Return rollers carry the lower run of a conveyor belt, and this part holds one end of a roller's fixed axle on the sole of the lane's side profile. Measured from the profile's outer face and the sole's top, the sole reaches 22 mm inward, the upright web ends at 3 mm, and an M4 screw comes up through the sole at 11 mm; the 8 mm axle ends at 17 mm, 10 mm up, the roller's bearing bosses begin at 22.5 mm, and the belt runs 25 mm up with its edge at 15 mm. A sheet guard, 40 mm wide inside along the lane, also hangs on the part by M4 screws at 14 mm, 10 mm up; roller and belt together weigh about 7 N, shared by two ends, and 320 parts a year are needed for either side of the lane.

With only a few newtons to carry, the block only has to put three screws and an axle in the right places. It is sawn in 16 mm lengths from 40 x 20 mm aluminium bar, then drilled and tapped in a jig.

- **Outline:** the 40 mm length fills the guard's width, so the guard's walls lie flat on both ends. The 20 mm height stays 5 mm under the belt, which runs over the block. Flush with the sole's inner edge, it stands 3 mm clear of the web.
- **Axle hole:** 8.1 mm, blind and 5.3 mm deep. The axle enters 5 mm, so two facing blocks trap it with 0.3 mm to spare at each end. The hole stops 3.7 mm short of the upright M4 thread.
- **Threads:** M4 right through from below, and one M4, 8 mm deep, in each end for the guard.
- **Symmetry:** both ends are alike, so turning the block round makes it fit the other side.

The part in FreeCAD (millimetres):

```python
"""Roller block. x (u in the names) runs inward from the side profile's outer face, y along the lane from the axle; z = 0 is the sole's top."""

import FreeCAD as App
import Part
from FreeCAD import Vector

LANE_W = 230
BELT_TOP = 810
BELT_T = 2
DRUM_D = 80
DRUM_Z = BELT_TOP - BELT_T - DRUM_D / 2
PROFILE_Z = 689
SOLE_W = 22
SOLE_H = 12
SOLE_SLOT_U = SOLE_W / 2
ROLLER_D = 30
ROLLER_AXLE_D = 8
ROLLER_AXLE_L = 196
ROLLER_Z = DRUM_Z - DRUM_D / 2 - BELT_T - ROLLER_D / 2
ROLLER_BLOCK_T, ROLLER_BLOCK_L, ROLLER_BLOCK_H = 16, 40, 20
GUARD_SCREW_U, GUARD_SCREW_V, GUARD_SCREW_L = SOLE_W - ROLLER_BLOCK_T / 2, SOLE_H + ROLLER_BLOCK_H / 2, 8
PITCH = {3: 0.5, 4: 0.7, 5: 0.8, 6: 1, 8: 1.25, 10: 1.5}
RUN_OUT = 3
X = Vector(1, 0, 0)
Y = Vector(0, 1, 0)
Z = Vector(0, 0, 1)


def through_thread(shape, point, way, d, wall):
    return shape.cut(Part.makeCylinder(d / 2, wall, point, way))


def tapped_hole(shape, point, way, d, depth):
    """A blind thread with its core hole, from the point along the way."""
    shape = shape.cut(Part.makeCylinder(d / 2, depth, point, way))
    return shape.cut(Part.makeCylinder((d - PITCH[d]) / 2, depth + RUN_OUT * PITCH[d], point, way))


part = Part.makeBox(ROLLER_BLOCK_T, ROLLER_BLOCK_L, ROLLER_BLOCK_H,
                    Vector(SOLE_W - ROLLER_BLOCK_T, -ROLLER_BLOCK_L / 2, 0))
part = part.cut(Part.makeCylinder(ROLLER_AXLE_D / 2 + 0.05, SOLE_W - (LANE_W - ROLLER_AXLE_L) / 2 + 0.3,
                                  Vector(SOLE_W, 0, ROLLER_Z - PROFILE_Z - SOLE_H), X * -1))
part = through_thread(part, Vector(SOLE_SLOT_U, 0, 0), Z, 4, ROLLER_BLOCK_H)
for s in (-1, 1):
    point = Vector(GUARD_SCREW_U, s * ROLLER_BLOCK_L / 2, GUARD_SCREW_V - SOLE_H)
    part = tapped_hole(part, point, Y * -s, 4, GUARD_SCREW_L)

result = part
Part.show(result)
```
